This piece closes the underside of a drone's front left arm and is also its landing leg. Measure x outward along the arm from its hinge, y to the left as you look outward, z up from the arm's underside, in mm.

- The arm is open below: a channel 8.6 wide about y = 0, running into a round pod 16.6 wide about the rotor's axis at (86.8, -4).
- Bosses for 1.4 x 4 mm screws, in the arm's glass-filled nylon, end at z = 2.2, at (85.8, -4) and (22, -1.7). A 1.7 hole for a locating peg opens at (54, -1.7), z = 1, and is 5 deep.
- Three stays in the pod end at z = 2.2, 7.5 from the rotor's axis, at (79.4, -5.3), (90, 2.8) and (88.1, -11.4).
- Motor leads and the aerial's lie in the channel above z = 1.3, and pass the screw at x = 22 and the peg at y = 0.8 to 4.1.
- The floor is at z = -36.1.
- An aerial, 3 x 28, must stand upright in the leg at (93, -4), its lead going up into the arm.

A drifting landing puts 15 N on the tip, from below or any side. 100,000 a year.

Bending governs: 15 N x 36.1 mm = 540 N mm at the top of the leg. I mould it in glass-filled nylon as a hollow, tapering box, 8.5 x 10.6 mm at the top with a 1.2 mm wall. Treated as a plain rectangular tube it sees about 6 MPa; the rounded corners raise that somewhat. The hollow also houses the aerial, and nylon lets its signal through.

The joint matters more. If the tip is pushed outward, the leg levers on its outer edge, 10.9 mm from the pod screw, and pulls that screw with about 50 N. So the top is a stiff disc reaching z = 2.2, which the screw draws against the pod's three stays.

A push inward and to the left is the worst. The leg then levers on the stays at (79.4, -5.3) and (90, 2.8), whose line passes only 2.9 mm from the screw, and pulls it with about 190 N. With 1 mm under its head and a 1.1 mm point, the screw has 1.9 mm of full thread in the boss, which shears at about 400 N (pi x 1.4 x 1.9 mm at 50 MPa). The first of those stays takes 106 N, 6.5 mm from the screw, so the disc there carries 690 N mm on about 13 x 2.2 mm: 65 MPa, where moist glass-filled nylon breaks at about 100. Both hold, but the disc has the least to spare, so the first mouldings must be loaded that way.

Along the channel a plate only 1 mm thick stays below the leads. A 1.6 mm peg lines it up, and the second screw holds it near the root. Both screw heads are sunk. The taper gives the mould its draft.

The part in FreeCAD (millimetres):

```python
"""Front left leg."""

import math
import FreeCAD as App
import Part
from FreeCAD import Vector

WALL = 1.2
THIN_WALL = 1
RIB_DRAFT = 0.6  # ribs, bosses and bores
SEAM = 0.1  # gap between shells where they don't bear
CLEAR = 1.6
RECESS = 3.1
ARM_L = 86.8
ARM_W, POD_D = 10.6, 18.6
POD_Y = (POD_D - ARM_W) / 2
ARM_Z = 36.1
BRACE_X = (14.5, 22, 29.5, 38, 46.5, 54, 61.5, 70)
COVER_T, COVER_START, COVER_BOSS_Y = 1, 8, 1.7  # its bosses stand beside the leads
PEG_X, PEG_D, PEG_L = BRACE_X[5], 1.6, 3  # lines the cover up
COVER_SCREW, ROOT_SCREW_X, COVER_SCREW_Z = (-1, 0), BRACE_X[1], 1.2  # in the pod, and near the root
SOLE_T = 2.2
LEG_TOP = (1.4, 9.9, 10.6)
LEG_TIP = (3.2, 9.3, 9.2)


def tan(degrees):
    return math.tan(math.radians(degrees))


def outline(arcs, z=0):
    """A closed wire through arcs (x, y, radius, from, to), joined by straight lines."""
    bends = []
    for x, y, r, start, end in arcs:
        angles = [math.radians(a) for a in (start, (start + end) / 2, end)]
        bends.append([Vector(x + r * math.cos(a), y + r * math.sin(a), z) for a in angles])
    edges = []
    for bend, following in zip(bends, bends[1:] + bends[:1]):
        edges.append(Part.Arc(*bend).toShape())
        edges.append(Part.LineSegment(bend[2], following[0]).toShape())
    return Part.Wire(edges)


def arm_plan(inset):
    """Beam and pod, with a square end at the start of the cover."""
    w, r = ARM_W / 2, POD_D / 2
    neck_x = ARM_L - 2 * POD_Y - (r + 8) * tan(22.5)
    return outline([
        (COVER_START + 1.6, -w + 1.6, 1.6 - inset, 180, 270),
        (ARM_L, POD_Y, r - inset, -90, 135),
        (neck_x, w + 8, 8 + inset, -45, -90),
        (COVER_START + 1.6, w - 1.6, 1.6 - inset, 90, 180),
    ])


def foot_plan(size, z, inset=0):
    x0, x1, w = size
    r = 0.45 * min(w, x1 - x0)
    left, right = ARM_L + x0 + r, ARM_L + x1 - r
    low, high = POD_Y - w / 2 + r, POD_Y + w / 2 - r
    return outline([
        (left, low, r - inset, 180, 270),
        (right, low, r - inset, 270, 360),
        (right, high, r - inset, 0, 90),
        (left, high, r - inset, 90, 180),
    ], z)


# Leg
leg = Part.makeLoft([foot_plan(LEG_TOP, 0), foot_plan(LEG_TIP, -ARM_Z)], True, True)
leg = leg.makeFillet(1, [e for e in leg.Edges if e.CenterOfMass.z < -ARM_Z + 0.01])

# Cover plate, thicker in the pod
plate = Part.Face(arm_plan(THIN_WALL + SEAM)).extrude(Vector(0, 0, COVER_T))
pod_r, pod_h = POD_D / 2 - (THIN_WALL + 2 * SEAM), SOLE_T - 0.5
pod = Part.makeCone(pod_r, pod_r - pod_h * tan(RIB_DRAFT), pod_h, Vector(ARM_L, POD_Y, 0.5))
inboard = Part.makeBox(ARM_L + POD_D / 3, 30, SOLE_T, Vector(0, -10, 0))
plate = plate.fuse(pod).common(inboard)

# Hollow of the leg, open at the top
hollow = Part.makeLoft([foot_plan(LEG_TOP, 0, WALL), foot_plan(LEG_TIP, WALL - ARM_Z, THIN_WALL)], True, True)
opening = Part.Face(foot_plan(LEG_TOP, 0, WALL)).extrude(Vector(0, 0, SOLE_T))
cover = leg.fuse(plate).cut(hollow).cut(opening)

# Peg
peg = PEG_D / 2
peg_top = COVER_T + PEG_L
cover = cover.multiFuse([
    Part.makeCylinder(peg, peg_top - 0.4 - 0.5, Vector(PEG_X, COVER_BOSS_Y, 0.5)),
    Part.makeCone(peg, peg - 0.3, 0.4, Vector(PEG_X, COVER_BOSS_Y, peg_top - 0.4)),
])

# Cover screws
for x, y in [(ARM_L + COVER_SCREW[0], POD_Y + COVER_SCREW[1]), (ROOT_SCREW_X, COVER_BOSS_Y)]:
    cover = cover.fuse(Part.makeCylinder((RECESS + 1.8) / 2, SOLE_T - 0.5, Vector(x, y, 0.5)))
    cover = cover.cut(Part.makeCylinder((RECESS - 0.1) / 2, COVER_SCREW_Z, Vector(x, y, 0)))
    cover = cover.cut(Part.makeCylinder(CLEAR / 2, 3, Vector(x, y, 0)))

result = cover.removeSplitter().mirror(Vector(0, 0, 0), Vector(0, 1, 0))
Part.show(result)
```
